On a coil winder, a felt pad holds the slack loop of each turn, and this plate carries the pad. Measure from the axis of the winding ring, forward and up. The pad's shoe, 42 across, lies on the plate's inner face, and a round boss, 22 across, on its outer face. Two M3 screws join all three, on the axis's vertical line, 6 above and 6 below it. The core being wound and its rollers fill the space more than 30 forward, up to 6 above the axis. The operator draws the plate aside by hand for each core. Wire of 0.2 mm passes close by with a few newtons of pull. The yearly need is 200.

The plate carries little load but is moved for every coil, next to wire that must not be scratched. Phenolic laminate is light, softer than steel and stiff enough at 7.94 thick. It is milled from sheet, which needs no tooling.

The lower part runs from 23 in front of the axis to between 8 and 13 behind it, and so clears core and rollers by 7. Above the core the outline steps forward to 43, and its underside there is 11 above the axis, 5 over core and rollers. All corners are rounded by 2.5 so that a stray loop slides off. The outer edge has a 1 mm bevel for the operator's fingers. The inner edge, on the wire's side, is rounded by 1 wherever the pad leaves it bare, as a square edge can scratch a loop that is pulled across it. With its felt, which lies 2 thick round the shoe, the pad is 46 across. Behind and below the axis it reaches past the plate and covers the edge, and in front, level with the axis, it ends flush with the edge. There the edge stays square, as a rounding would open a wedge under the pad that can trap the wire. The square part reaches 0.2 past the felt, which is the screws' play in their holes. The small steps where the rounding ends are smoothed with abrasive paper, so that they can't catch the wire.

Two 3.4 holes let the screws pass from the shoe into the boss. The plate is clamped between them and needs no thread of its own, which laminate would hold poorly.

The part in CadQuery (millimetres):

```python
"""Loop plate. x runs to the rear, y up, and z outward from the inner face; the winding ring's axis is not at the origin but at RING."""

import cadquery as cq


def span(size, middle=0):
    return (middle - size / 2, middle + size / 2)


def grid(xs, ys):
    return [(x, y) for y in ys for x in xs]


FLAT_8 = 7.94
CLEAR = {3: 3.4, 4: 4.5, 5: 5.5, 6: 6.6, 8: 9, 10: 11}
RING = (286, 136)
CORE_NOTCH = (263, 147)  # inner corner of the step over the core: the plate keeps behind it or above it
LOOP_PLATE_T = FLAT_8
FELT_AT = RING
SHOE_D, FELT_T = 42, 2  # the felt covers the shoe's face and rim
PAD_D = SHOE_D + 2 * FELT_T + CLEAR[3] - 3  # shoe and felt, with the screws' play
INNER_ROUND = 1  # of the inner edge, wherever the pad leaves it bare
LOOP_OUTLINE = [(266, 175), (243, 156), (243, CORE_NOTCH[1]), CORE_NOTCH, (CORE_NOTCH[0], 118), (294, 118), (300, 152)]


def shifted(spots, by):
    return [(x + by[0], y + by[1]) for x, y in spots]


SHOE_SCREWS = grid((0,), span(12))
LOOP_SCREWS = shifted(SHOE_SCREWS, FELT_AT)


def make_loop_plate():
    plate = (
        cq.Workplane("XY")
        .polyline(LOOP_OUTLINE)
        .close()
        .extrude(LOOP_PLATE_T)
        .edges("|Z")
        .fillet(2.5)
        .faces(">Z")
        .edges()
        .chamfer(1)
    )
    pad = cq.Workplane("XY").center(*FELT_AT).circle(PAD_D / 2).extrude(2 * INNER_ROUND)
    return (
        plate.faces("<Z")
        .edges()
        .fillet(INNER_ROUND)
        .cut(pad)
        .union(plate.intersect(pad))  # under the pad the edge stays square, so that no wedge traps the wire
        .faces(">Z")
        .workplane(origin=(0, 0, 0))
        .pushPoints(LOOP_SCREWS)
        .hole(CLEAR[3])
    )


result = make_loop_plate()
```
